A planetary carrier needs its rear plate. It supports the free ends of three planet pins, runs in a bearing in the housing and holds the rotor's front bearing inside. Take the front face as zero and measure rearwards in mm.

Three posts meet this face, with M2 threads 5 deep on a 24.4 circle, from 60°. Pins of 4 mm reach to 2.3 on a 24 circle, from 0°, and must not escape rearwards. Washers of 9 mm rub on the face round them.

The outer bearing has a 30 bore and spans 0 to 4. The inner one is 15 outside, also 0 to 4, with a 16.5 × 0.8 flange at its rear; a spring pushes it forward with 10 N. The rotor disc turns at 4.6.

Each pin brings 97 N at peak, and the outer bearing 560 N radially. 10,000 a year, greased.

Two bearings share this plate's 4 mm of length, one outside and one inside, and the rotor runs true only if their seats are concentric. Both are turned in one chucking, in 7075-T6.

The outer seat is 30.005 mm, a light press for the inner ring. The bore is 15.02 mm, for bonding, with a 0.8 mm recess at the rear that takes the flange and so the spring's push.

Pin sockets are reamed to 4.02 mm from the front and stop 2.4 mm deep. The remaining 1.6 mm shuts the pins in, with 0.1 mm of end play, so they need no clips.

The screws come from behind. Their heads sink into counterbores 2.2 mm deep, which keeps 2 mm heads clear of the rotor and leaves 1.8 mm of plate to clamp.

The part in OpenSCAD (millimetres):

```openscad
// Carrier plate. The origin is in the middle of its rear face and z points forward: the front face, the brief's zero, is at z = 4.

$fn = 96;

COVER_H = 6.6;
PLATE_H = 4.8;
BARREL_H = 28.8;
FRONT_H = 4.8;
EDGE = 0.3;  // outer edges and lead-ins
BREAK = 0.2;
SLIP_PLAY = 0.02;
BOND_PLAY = 0.02;  // H7 seat of the inner bearing's outer ring; retaining compound holds it when the aluminium warms
JOURNAL_PRESS = 0.005;  // k5 seats of inner rings
Z_PLATE = COVER_H;
Z_BARREL = Z_PLATE + PLATE_H;
Z_FRONT = Z_BARREL + BARREL_H;
Z_FACE = Z_FRONT + FRONT_H;
CLEAR = [[2, 2.2], [2.5, 2.7]];
LIP_T = 1.5;
OUT_W = 5;
BACK_BORE = 30;
BACK_W = 4;
NOSE_OD = 15;
NOSE_RIM_D = 16.5;
RIM_T = 0.8;
RIM_PLAY = 0.2;
Z_SNAP = Z_FACE - LIP_T;
Z_OUT_BEARING = Z_SNAP - OUT_W;
MODULE = 0.4;
SUN_TEETH = 12;
PLANET_TEETH = 48;
PLANETS = 3;
ORBIT = MODULE * (SUN_TEETH + PLANET_TEETH) / 2;
PIN_D = 4;
PIN_L = 13.8;
PIN_GRIP = 3;
CAGE_L = 8;
SHIM_T = 0.2;
END_PLAY = 0.1;
SHOULDER_T = 0.5;
HUB_RECESS = 1;
POST_M = 2;
POST_PCD = 24.4;
POST_ANGLE = 60;
POST_HEAD_D = 4.1;  // counterbores for ISO 4762 heads
POST_HEAD_DEPTH = 2.2;
Z_WEB = Z_OUT_BEARING - SHOULDER_T;
Z_POST = Z_WEB + HUB_RECESS - CAGE_L - 2 * SHIM_T - END_PLAY;
Z_PIN = Z_WEB + HUB_RECESS + PIN_GRIP - PIN_L;
PIN_SOCKET = Z_POST - Z_PIN + END_PLAY;
eps = 0.01;

module spaced(radius, count, first = 0) {
    for (k = [0 : count - 1])
        rotate([0, 0, first + k * 360 / count])
            translate([radius, 0, 0])
                children();
}

module back_profile() {
    rim_r = (NOSE_RIM_D + RIM_PLAY) / 2;
    outer_r = (BACK_BORE + JOURNAL_PRESS) / 2;
    seat_r = (NOSE_OD + BOND_PLAY) / 2;
    polygon([
        [rim_r, 0],
        [outer_r - EDGE, 0],
        [outer_r, EDGE],
        [outer_r, BACK_W],
        [seat_r, BACK_W],
        [seat_r, RIM_T + EDGE],
        [seat_r + EDGE, RIM_T],
        [rim_r, RIM_T]
    ]);
}

// Blind socket with a 90 degree countersink, open at the front face
module pin_socket() {
    sink_r = PIN_D / 2 + BREAK;
    translate([0, 0, BACK_W - PIN_SOCKET])
        cylinder(h = PIN_SOCKET + eps, d = PIN_D + SLIP_PLAY);
    translate([0, 0, BACK_W - sink_r])
        cylinder(h = sink_r + eps, r1 = 0, r2 = sink_r + eps);
}

// Through hole with its counterbore in the rear face
module post_hole() {
    translate([0, 0, -eps]) {
        cylinder(h = BACK_W + 2 * eps, d = lookup(POST_M, CLEAR));
        cylinder(h = POST_HEAD_DEPTH + eps, d = POST_HEAD_D);
    }
}

difference() {
    rotate_extrude() back_profile();
    spaced(ORBIT, PLANETS) pin_socket();
    spaced(POST_PCD / 2, PLANETS, POST_ANGLE) post_hole();
}
```
